The scale of a checkweigher is built and trimmed on the bench, then lowered into its housing as one unit. This part is the base of that unit. Places are (x, y) in mm from the weighing belt's middle, y along the belt.

- Stands on six posts, tapped M8, at x ±55, y −72, −15 and 105.
- Aluminium load cell on top: M6 at x ±29, y −67 and −47; 5 mm dowels at (±29, −57), seated 12 deep.
- Four M8 stop studs at x ±37, y −90 and 125, screwed in 14.
- Dashpot with an M8 stud, 12 long, at (0, 93).
- Passes through an opening of 136 × 287, centred on y 17.5.
- The cell carries 132 N at the belt's middle. Any give here slows the scale's settling.
- 300 a year, for a dry, closed housing at 5 to 35 °C.

Everything on the scale takes its position from this plate, so stiffness and true faces matter most. I mill it from 6061-T6 flat bar. Aluminium expands like the cell, so a change of temperature doesn't strain the bolted joint.

The load stands 57 mm from the cell's dowels and bends the plate there with 132 × 57 = 7.5 N·m. Pairs of posts on both sides of the cell's screws take that over a short way. At 18 mm the plate also keeps the dowel holes blind: with pilot and drill point they go 14.4 mm deep. A 12 mm plate would have only 0.3 of the stiffness, and the dowel holes would break through.

At 127 × 243 mm it passes the opening with 4.5 mm at each side. The underside is faced first. All holes are then cut in one clamping with the top face, so that cell, studs and dashpot stand square to it.

The model, in FreeCAD:

```python
"""Scale plinth. Carries cell, damper and stops, so that the scale is built and trimmed on the bench, and changed from above as a whole"""

import FreeCAD as App
import Part
from FreeCAD import Vector

Z = Vector(0, 0, 1)
SIDES = (1, -1)
CLEAR = {3: 3.4, 4: 4.5, 5: 5.5, 6: 6.6, 8: 9}
DRILL_POINT = 0.3
LONG = 400
CROSS_FROM, CROSS_SHORT_BY = 90, 55
DOWEL_D = 5
DOWEL_DEEP = 12
DOWEL_SEAT_D = DOWEL_D - 0.02
DOWEL_PILOT = (4.8, DOWEL_DEEP + 1)
BAR_YS = (CROSS_FROM - LONG / 2, LONG / 2 - CROSS_SHORT_BY)
POST_X = 55
SCALE_POSTS = [(side * POST_X, y, 0) for side in SIDES for y in (-72, -15, 105)]
PLINTH_W, PLINTH_T, PLINTH_ENDS = 127, 18, (BAR_YS[0] + 6, BAR_YS[1] - 6)
CELL_Y = -5
CELL_SCREWS, CELL_DOWELS = [(side * 29, y) for side in SIDES for y in (42, 62)], [(side * 29, 52) for side in SIDES]
CORNER_X = 37
OVERLOAD_STOPS = [(side * CORNER_X, y, 0) for side in SIDES for y in (BAR_YS[0] + 20, BAR_YS[1] - 20)]
DAMPER_Y = 93


def block(xs, ys, zs):
    """A box between two values on each axis."""
    return Part.makeBox(xs[1] - xs[0], ys[1] - ys[0], zs[1] - zs[0], Vector(xs[0], ys[0], zs[0]))


def drill(shape, points, face_way, diameter, depth):
    """Holes into the face that looks along face_way."""
    return shape.cut([Part.makeCylinder(diameter / 2, depth, Vector(*point), face_way * -1) for point in points])


def blind(shape, points, face_way, diameter, depth):
    """Holes that end in the drill's point."""
    shape = drill(shape, points, face_way, diameter, depth)
    return shape.cut([
        Part.makeCone(diameter / 2, 0, DRILL_POINT * diameter, Vector(*point) - face_way * depth, face_way * -1)
        for point in points
    ])


def dowel_seats(shape, points, face_way, diameter=DOWEL_SEAT_D):
    """Drilled and reamed."""
    shape = blind(shape, points, face_way, *DOWEL_PILOT)
    return drill(shape, points, face_way, diameter, DOWEL_DEEP)


plinth = block((-PLINTH_W / 2, PLINTH_W / 2), PLINTH_ENDS, (-PLINTH_T, 0))
plinth = drill(plinth, SCALE_POSTS, Z, CLEAR[8], PLINTH_T)
plinth = drill(plinth, [*OVERLOAD_STOPS, (0, DAMPER_Y, 0)], Z, 8, PLINTH_T)
plinth = drill(plinth, [(x, CELL_Y - y, 0) for x, y in CELL_SCREWS], Z, 6, PLINTH_T)
plinth = dowel_seats(plinth, [(x, CELL_Y - y, 0) for x, y in CELL_DOWELS], Z)

result = plinth.removeSplitter()
Part.show(result)
```
